On a rover's sampling arm, the shoulder joint's output is fixed to an upright tongue on the column. This part goes between them. Positions are from the shoulder's axis, y up.

- Joint output: flange 66 mm across, centring pilot 30 mm and 2.5 mm high, twelve M4 threads 7 mm deep on a 54 mm circle, the first at 0°.
- Tongue: a flat face, which covers part of the bracket. M5 screws come through it at x ±24, y −14, reaching 6 mm beyond the face. Two 4 mm dowels at x ±17, y −9 reach 7 mm beyond it.
- The joint is bolted to the bracket first, then the arm is set on the tongue.
- Peak torque 54 N m either way, without slip.
- Two a year.

The tongue lies flat on one face, so nothing on that face may stand proud. I make the bracket a plain turned 6061 disc, 70 mm across and 8 mm thick. The M4 heads sink into 4.2 mm counterbores, which leaves 3.8 mm under them.

The tongue's M5 threads fall almost exactly on two of the output's twelve places. I leave those two out and use ten. At about 3.5 kN each, with a friction of 0.15 at 27 mm, ten screws hold 140 N m against 54.

Towards the tongue there are only two M5 screws, so the dowels take the torque: 54 N m over 34 mm is 1.6 kN each, or 57 MPa on the hole's wall over 7 mm. Their holes are reamed right through.

A 30 mm recess, 3 mm deep, centres the disc on the joint's pilot with 0.5 mm to spare below it.

The model, in CadQuery:

```python
"""Shoulder bracket. About the shoulder's axis, y up; z = 0 lies on the tongue."""

from math import cos, dist, radians, sin
import cadquery as cq

CLEAR = {2: 2.4, 2.5: 2.9, 3: 3.4, 4: 4.5, 5: 5.5, 6: 6.6}
COUNTERBORE = {2.5: 5, 3: 6, 4: 8, 5: 10}
LEAD_IN = 0.4
HOUSING_D = 70
SEAT = 25
BEARING = (30, 55, 10)
FLANGE_T = 7
OUT_PCD, OUT_SCREWS = 54, 12
PILOT_D = 30
MOUNT_Z = 4
CAP_T = 5
CAP_SPIGOT = 1
LABYRINTH = 1
PILOT_H = 2.5


def output_depth():
    """From the circular spline's seat down to the output face."""
    return SEAT + BEARING[2] + CAP_SPIGOT + CAP_T + LABYRINTH + FLANGE_T


PEDESTAL_H = 18
YAW_HEAD_T = 20
SHOULDER_Z = 95
BRACKET_T = 8
TONGUE_SCREW_X = 24
TONGUE_DOWEL_X, TONGUE_DOWEL_DROP, TONGUE_DOWEL_D = 17, 9, 4  # from the shoulder's axis
SIDES = (1, -1)


def polar(r, angle):
    return r * cos(radians(angle)), r * sin(radians(angle))


YAW_HEAD_Z = PEDESTAL_H + output_depth() + MOUNT_Z
TONGUE_TAPS = [(side * TONGUE_SCREW_X, YAW_HEAD_Z + YAW_HEAD_T / 2 - SHOULDER_Z) for side in SIDES]


def shoulder_screws():
    """A close ring; the tongue's screws take two of its places."""
    ring = [polar(OUT_PCD / 2, 360 * k / OUT_SCREWS) for k in range(OUT_SCREWS)]
    return [screw for screw in ring if all(dist(screw, hole) > COUNTERBORE[4] for hole in TONGUE_TAPS)]


floor = BRACKET_T - PILOT_H - 0.5
pilot = cq.Workplane("XY", origin=(0, 0, floor)).circle(PILOT_D / 2).extrude(BRACKET_T - floor)

bracket = (
    cq.Workplane("XY")
    .circle(HOUSING_D / 2)
    .extrude(BRACKET_T)
    .cut(pilot)
    .faces("<Z or >Z")
    .edges()
    .chamfer(LEAD_IN)
)
bracket = (
    bracket
    .pushPoints(shoulder_screws()).circle(COUNTERBORE[4] / 2).cutBlind(4.2)
    .pushPoints(shoulder_screws()).circle(CLEAR[4] / 2).cutBlind(BRACKET_T)
    .pushPoints(TONGUE_TAPS).circle(5 / 2).cutBlind(BRACKET_T)
    .pushPoints([(side * TONGUE_DOWEL_X, -TONGUE_DOWEL_DROP) for side in SIDES])
    .circle(TONGUE_DOWEL_D / 2)
    .cutBlind(BRACKET_T)
)

result = bracket
```
